- Carries 3 V pulses from a small circuit tab into the right antenna of a live cockroach; 50 a year.
- Datum: where this part's centre line crosses the tab's front edge. Directions are forward, right and up.
- It joins the tab's underside along the last 1.7 mm, running forward and rising 2 degrees. The next conductor lies 0.55 mm to the left.
- The antenna is clipped, 0.7 mm thick. Its open tip is 10.1 mm forward, 8.1 right and 6.7 down, and points up, leaning 14 degrees back and inwards.
- It goes 2 mm into the tip; a glue bead 0.6 mm high seals the entry.
- The head shield between them rises to 3.7 mm below the datum and mustn't be touched.
- The antenna swings 5 degrees back and 30 forward, and must hardly feel the pull.

A taut conductor would hold the antenna still, so this one arches: about 18.5 mm of free length for a straight distance of 14.5 mm. It first climbs from the tab, which takes it over the head shield, and then comes down on the antenna from above, in line with the tip.

The wire is 0.2 mm over its insulation, with a soft annealed core of stainless 316. That fits the 0.55 mm spacing on the tab and enters a 0.7 mm antenna with wall to spare. Steel withstands living tissue at a low price, though it ages under one-way pulses.

Both ends are stripped to the core, which is 0.13 mm thick. Insulated to the tip, the wire would touch the tissue only with the cut face of its core, 0.013 mm², and it couldn't be soldered. So the insulation comes off the last 3 mm at the antenna (2 mm inside, 0.6 mm in the bead and 0.4 mm to spare) and off the 1.7 mm on the tab. The 2 mm inside offer the tissue 0.83 mm². On the tab, solder fills the 0.035 mm that the insulation leaves between core and pad. Stainless steel takes solder only with an acid flux, which is washed off before the wire goes into the insect.

Five bends shape the arch, each as wide as its neighbours allow; the tightest has a radius of 2.5 mm, which annealed wire takes easily. The last 2.6 mm are straight: 2 mm inside the antenna and 0.6 mm through the bead, so the tip slides in without tearing the entry.

The part in build123d (millimetres):

```python
"""Right electrode. x runs backward, y to the right and z up; the brief's datum lies at (-20.93, 2.45, 19.48)."""

import math
from build123d import *

PRONOTUM = [
    (-33.0, 2.6, 8.2, 9.2, 7.8, 0, 0),
    (-32.2, 4.7, 7.5, 10.5, 7.9, 0, 0),
    (-30.5, 7.0, 6.7, 12.1, 8.2, 0, 0.4),
    (-28.0, 9.1, 6.3, 13.9, 7.8, -2, 1.2),
    (-25.0, 10.6, 6.3, 15.3, 6.8, -6, 1.1),
    (-22.8, 11.0, 6.3, 15.8, 6.2, -10, 0.4),
    (-21.7, 10.7, 6.7, 15.7, 6.0, -12, 0),
]
ANTENNAE = {
    "left": [(-31.2, -3.9, 5.4), (-32.4, -7.0, 4.9)],
    "right": [(-31.2, 3.9, 5.4), (-30.3, 6.8, 5.3), (-29.8, 9.0, 6.5), (-31.6, 11.1, 9.3), (-31.0, 10.5, 12.8)],
}
BOARD_L = 34
BOARD_T = 1.6
BOARD_HEIGHT, BOARD_PITCH = 17, 2
BOARD = Pos(0, 0, BOARD_HEIGHT) * Rot(0, BOARD_PITCH, 0) * Pos(-BOARD_L / 2, 0, 0)
DECK = BOARD * Pos(0, 0, BOARD_T)
FFC_FLOOR = 0.25
FFC_INSERT = 2
SHORT_WAYS, LONG_WAYS = 4, 10
CELL_MOUTH_X, PLUS_Y, POLE_PITCH = 20.2, -0.3, 4.9
CONNECTORS = {
    "electrode": (SHORT_WAYS, (0.3, 1.9), 0),
    "plus": (SHORT_WAYS, (CELL_MOUTH_X, PLUS_Y), 180),
    "minus": (SHORT_WAYS, (CELL_MOUTH_X, PLUS_Y + POLE_PITCH), 180),
    "debug": (LONG_WAYS, (8.9, -7.8), 90),
}
TAB_L = 6.3
WIRE_D = 0.2
CORE_D = 0.13
WIRE_PITCH = 0.55
WIRE_LAP = 1.7
WIRE_LEAD = 0.6
WIRE_DEPTH = 2
WIRE_BARE = 3  # at the tip; on the tab the whole lap is bare
BEAD_H = 0.6
BEAD_SUNK = 0.3
WIRE_STRAIGHT = WIRE_DEPTH + BEAD_H
THORAX_ENTRY = (-20.0, -2.3)
ARCHES = {
    "right": [(-24.3, 1.7, 21.0), (-27.5, 3.6, 20.3), (-30.2, 6.6, 17.5)],
    "common": [(-23.9, 1.5, 19.1), (-22.6, 0, 18.5), (-21.2, -0.5, 18.2)],
    "left": [(-23.5, -2.2, 18.7), (-27.0, -6.3, 16.8), (-30.3, -10.2, 12.6)],
}
ARCH_LANDING = {"right": 2, "common": 2.8, "left": 1.3}


def connector_place(name):
    _, mouth, turn = CONNECTORS[name]
    return DECK * Pos(*mouth) * Rot(0, 0, turn)


def plug_place(name):
    """A tab pushed home: its x runs from its tip out of the mouth."""
    return connector_place(name) * Pos(FFC_INSERT, 0, FFC_FLOOR) * Rot(0, 0, 180)


def point(place, *xyz):
    return (place * Pos(*xyz)).position


def bends(corners, tail=0):
    """At each corner the widest arc that leaves a straight on both sides, and the tail straight at the end: its start, its end, radius, angle."""
    corners, arcs = [Vector(c) for c in corners], []
    for a, b, c in zip(corners, corners[1:], corners[2:]):
        angle = (b - a).get_angle(c - b)
        slope = math.tan(math.radians(angle / 2))
        reach = min((b - a).length, (c - b).length) / 2 - WIRE_D
        if c is corners[-1]:
            reach = min(reach, (c - b).length - tail)
        radius = math.floor(10 * reach / slope) / 10
        arcs.append((b - (b - a).normalized() * radius * slope, b + (c - b).normalized() * radius * slope, radius, angle))
    return arcs


def strand(corners, radius, tail=0):
    corners = [Vector(c) for c in corners]
    with BuildPart() as rod:
        with BuildLine():
            last = corners[0]
            for start, end, _, _ in bends(corners, tail):
                Line(last, start)
                TangentArc(start, end, tangent=start - last)
                last = end
            Line(last, corners[-1])
        with BuildSketch(Plane(corners[0], z_dir=corners[1] - corners[0])):
            Circle(radius)
        sweep()
    return rod.part


def entry(name):
    """Where a wire enters the insect; z points out."""
    if name == "common":
        return Plane((*THORAX_ENTRY, PRONOTUM[-1][3] - BEAD_SUNK))
    before, tip = map(Vector, ANTENNAE[name][-2:])
    return Plane(tip, z_dir=tip - before)


def wire_corners(name):
    y, door = (list(ARCHES).index(name) - 1) * WIRE_PITCH, entry(name)
    on_tab = [point(plug_place("electrode"), x, y, -WIRE_D / 2) for x in (TAB_L - WIRE_LAP, TAB_L + WIRE_LEAD)]
    return [*on_tab, *map(Vector, ARCHES[name]), door.origin + door.z_dir * ARCH_LANDING[name], door.origin - door.z_dir * WIRE_DEPTH]


name = "right"

with BuildPart() as wire:
    add(strand(wire_corners(name), WIRE_D / 2, WIRE_STRAIGHT))
    # Both ends are stripped to the core
    corners = wire_corners(name)
    for end, inward, bare in ((corners[0], corners[1], WIRE_LAP), (corners[-1], corners[-2], WIRE_BARE)):
        with BuildSketch(Plane(end, z_dir=inward - end)):
            Circle(WIRE_D)
            Circle(CORE_D / 2, mode=Mode.SUBTRACT)
        extrude(amount=bare, both=True, mode=Mode.SUBTRACT)

result = wire.part
```
